To keep a closed trombone slide from falling off, a hook on the fixed half turns 75° round the moving tube and catches on this piece, which is fixed to that 14.29 mm tube. Take as datum the plane of the hook's catching face, and 0° as the hook's trailing edge when locked; it then covers 0 to 40°, having come from below 0°, and must stop there. Its tooth reaches in to 8.2 mm from the tube's axis, and its arm lies between 9.5 and 11.3 mm. The hook's ring fills the space from 4.5 mm behind the datum plane. The slide may be 0.5 mm short of closed when the hook arrives, and the locked catch carries 30 N along the tube. Demand is 4,000 a year.

One flat profile can catch the tooth, stop the arm and sit on the tube, so I cut the lug from 3 mm C260 sheet and soft-solder it on.

Its outer radius is 9.3 mm. That puts 1.1 mm behind the tooth and passes 0.2 mm under the arm. From 40° to 56° a horn rises to 11.3 mm and stops the arm.

The edge that meets the hook first is ground back 1 mm at 20°. The tooth climbs this ramp and draws in a slide that is 0.5 mm short. Beyond the ramp about 3.3 mm of the tooth's width bears on the flat: 30 N on 3.6 mm² is 8 MPa.

The seat spans 100° of the tube, 12.6 x 3 mm, so the solder sees under 1 MPa in shear. The tube's thin wall beneath is the part to test.

CAD program (CadQuery, mm):

```python
"""Lock lug, about the tube's axis. Its front face, at z = LUG_T, lies in the datum plane, where the hook catches."""

import math

import cadquery as cq

SOLDER = 0.1  # play of a soldered socket, on the diameter
TUBE_D = 14.29  # 9/16 in tube: the moving tube under the lug
HOOK_ARC = 40
LUG_T, LUG_R, LUG_ARC, HORN_R, HORN_ARC = 3, 9.3, 100, 11.3, 16
RAMP_H, RAMP_ANGLE = 1, 20


def polar(radius, angle):
    a = math.radians(angle)
    return radius * math.cos(a), radius * math.sin(a)


bore_r = (TUBE_D + SOLDER) / 2
horn_end = HOOK_ARC + HORN_ARC

# The hook's tooth climbs the ramp onto the lug's front face, and its arm stops against the horn
lug = (
    cq.Workplane("XY")
    .moveTo(bore_r, 0)
    .lineTo(LUG_R, 0)
    .threePointArc(polar(LUG_R, HOOK_ARC / 2), polar(LUG_R, HOOK_ARC))
    .lineTo(*polar(HORN_R, HOOK_ARC))
    .threePointArc(polar(HORN_R, HOOK_ARC + HORN_ARC / 2), polar(HORN_R, horn_end))
    .lineTo(*polar(LUG_R, horn_end))
    .threePointArc(polar(LUG_R, (horn_end + LUG_ARC) / 2), polar(LUG_R, LUG_ARC))
    .lineTo(*polar(bore_r, LUG_ARC))
    .threePointArc(polar(bore_r, LUG_ARC / 2), (bore_r, 0))
    .close()
    .extrude(LUG_T)
)
ramp = (
    cq.Workplane("XY")
    .box(2 * HORN_R, 2 * LUG_T, LUG_T, centered=(True, True, False))
    .rotate((0, 0, 0), (1, 0, 0), RAMP_ANGLE)
    .translate((0, 0, LUG_T - RAMP_H))
)

result = lug.cut(ramp)
```
